This is the floor of a drone's tail bay, tying two arm-hinge castings to the frame. Datum: bay centre, y away from the frame; every position is mirrored at −x.

- Frame beam: M5 screws at x 55, 146 and 172, a 6 mm shear pin at x 159, all at y −97.
- Each hinge casting: four M6 screws on a 56 mm circle about (157.9, −47.3), the first at 78° from +x; 6 mm pins at (175.5, −35.6) and (141.1, −58.3).
- M3 screws hold equipment at (83, −18), (83, −84), (96, −76), (104, 16), (110, −55), (32, 29).
- Passages: 16 mm at (0, −4), 15 mm at (11, 29).
- Each casting pulls with up to 4.8 kN in the plate's plane.
- A cover's inside face stands at y 55 in the middle and y 45 at x 125.
- Wet fertiliser; 3,000 a year.

The pull of 4.8 kN at each hinge sets the thickness. If the two 6 mm pins take it all, a 3 mm plate sees 4,800 / (2 × 6 × 3) = 133 MPa in bearing, about half the yield of 6061-T6. A 1.5 mm plate would be at 267 MPa, practically at yield. Three millimetres also gives the M3 screws six turns of thread, so the equipment needs no nuts.

The part is flat and full of holes, so I laser-cut it, then tap the threads and finish the pin holes in a jig. Powder coating keeps the fertiliser off. The screws get clearance holes, 5.5 mm for M5 and 6.6 mm for M6, and leave the shear to the pins.

The outline widens over the hinge castings to take in their bolt circles. Its far edge runs from y 42 at the sides to 48 in the middle, past the equipment screws at y 29 and short of the cover.

The part in FreeCAD (millimetres):

```python
"""Tail lower deck."""

import math

import FreeCAD as App
import Part
from FreeCAD import Vector

X = Vector(1, 0, 0)
Y = Vector(0, 1, 0)
Z = Vector(0, 0, 1)
SIDES = (1, -1)
CLEAR = {5: 5.5, 6: 6.6}
BAY_PITCH = 4
BAY = {
    "tail": App.Placement(Vector(0, -392, 522), App.Rotation(X, BAY_PITCH) * App.Rotation(Z, 180)),
    "nose": App.Placement(Vector(0, 400, 365), App.Rotation(X, BAY_PITCH)),
}
BAY_HALF, DECK_T = 35, 3
DECK_FRONT = [(125, 42, 10), (0, 48, 0)]
BULKHEAD_Y = -125
BULKHEAD_HALF = 195
BULKHEAD_SCREWS_X, BULKHEAD_SCREW_IN = [s * x for s in SIDES for x in (55, 146, 172)], 14
COLLAR_X = 229
SWEEP = 39
FORK_BOLT_CENTRE, FORK_BOLT_R, FORK_BOLT_TURN = (-85, -8), 28, -39
SHEAR_PIN_D = 6
FORK_PINS = [(-64, -6), (-105, -10)]
BULKHEAD_PIN_X = 159
DECK_CORNER = [(-52, -46, 6), (-50, 4, 6), (-68, 22, 6), (-84, 30, 6)]
SHELL_BOSSES = [(s * x, y) for s in SIDES for x, y in ((96, -76), (104, 16))]
BOARD_Y = -51
BOARD_HOLES = [(sx * 83, sy * 33) for sx in SIDES for sy in SIDES]
TIE_POST = (110, -55)
METER_Y, METER_SCREW_X, METER_INLET_X = 29, 32, 11
DROP_AT = (0, -4)
DROP_D = 16


def polar(r, degrees):
    return r * math.cos(math.radians(degrees)), r * math.sin(math.radians(degrees))


def slope(degrees):
    return math.tan(math.radians(degrees))


def on_fork(side, x, y):
    """One fork serves both hands: turned over, its pin lies on the other side."""
    c, s = polar(1, SWEEP)
    return side * (COLLAR_X + x * c + y * s), x * s - y * c


FORK_BOLTS = []
for k in range(4):
    dx, dy = polar(FORK_BOLT_R, FORK_BOLT_TURN + 90 * k)
    FORK_BOLTS.append((FORK_BOLT_CENTRE[0] + dx, FORK_BOLT_CENTRE[1] + dy))
RAIL_START, RAIL_END = [BAY[end].multVec(Vector(0, BULKHEAD_Y, 0)) for end in ("tail", "nose")]
RAIL_FALL = math.degrees((RAIL_END - RAIL_START).getAngle(Y))
WEB_LEAN = RAIL_FALL + BAY_PITCH


def rounded(points):
    """For each corner of a polygon: where its arc starts, its middle, its end, and its radius."""
    arcs = []
    for a, b, c in zip([points[-1], *points], points, [*points[1:], points[0]]):
        p, radius = Vector(b[0], b[1], 0), b[2]
        if not radius:
            arcs.append((p, p, p, 0))
            continue
        u = (Vector(a[0], a[1], 0) - p).normalize()
        v = (Vector(c[0], c[1], 0) - p).normalize()
        half = u.getAngle(v) / 2
        middle = p + (u + v).normalize() * (radius / math.sin(half) - radius)
        reach = radius / math.tan(half)
        arcs.append((p + u * reach, middle, p + v * reach, radius))
    return arcs


def outline(points):
    """The face of a polygon; a third number rounds that corner."""
    arcs, edges = rounded(points), []
    for (start, middle, end, radius), following in zip(arcs, [*arcs[1:], arcs[0]]):
        if radius:
            edges.append(Part.Arc(start, middle, end).toShape())
        edges.append(Part.LineSegment(end, following[0]).toShape())
    return Part.Face(Part.Wire(edges))


def both_sides(half):
    return [*half, *[(-p[0], *p[1:]) for p in half[::-1] if p[0]]]


def web_y(z):
    return -z * slope(WEB_LEAN)


def deck_taps():
    """Threads are drawn at their major diameter."""
    spots = [(u, v + BOARD_Y) for u, v in BOARD_HOLES] + SHELL_BOSSES
    spots += both_sides([(METER_SCREW_X, METER_Y), TIE_POST])
    return [(x, y, 3) for x, y in spots]


def deck_pins(edge):
    """Two in the bulkhead, then two in each fork."""
    pins = [(s * BULKHEAD_PIN_X, edge + BULKHEAD_SCREW_IN) for s in SIDES]
    pins += [on_fork(s, *p) for s in SIDES for p in FORK_PINS]
    return [(x, y, SHEAR_PIN_D) for x, y in pins]


edge = BULKHEAD_Y + web_y(-BAY_HALF)
plan = [(BULKHEAD_HALF - 10, edge, 4), *[(*on_fork(1, x, y), r) for x, y, r in DECK_CORNER[::-1]], *DECK_FRONT]
holes = [(x, edge + BULKHEAD_SCREW_IN, CLEAR[5]) for x in BULKHEAD_SCREWS_X]
holes += [(*on_fork(s, *p), CLEAR[6]) for s in SIDES for p in FORK_BOLTS]
holes += [(*DROP_AT, DROP_D)] + [(s * METER_INLET_X, METER_Y, 15) for s in SIDES]
holes += deck_taps() + deck_pins(edge)

deck = outline(both_sides(plan)).extrude(Vector(0, 0, DECK_T))
result = deck.cut([Part.makeCylinder(d / 2, DECK_T + 2, Vector(x, y, -1)) for x, y, d in holes])
Part.show(result)
```
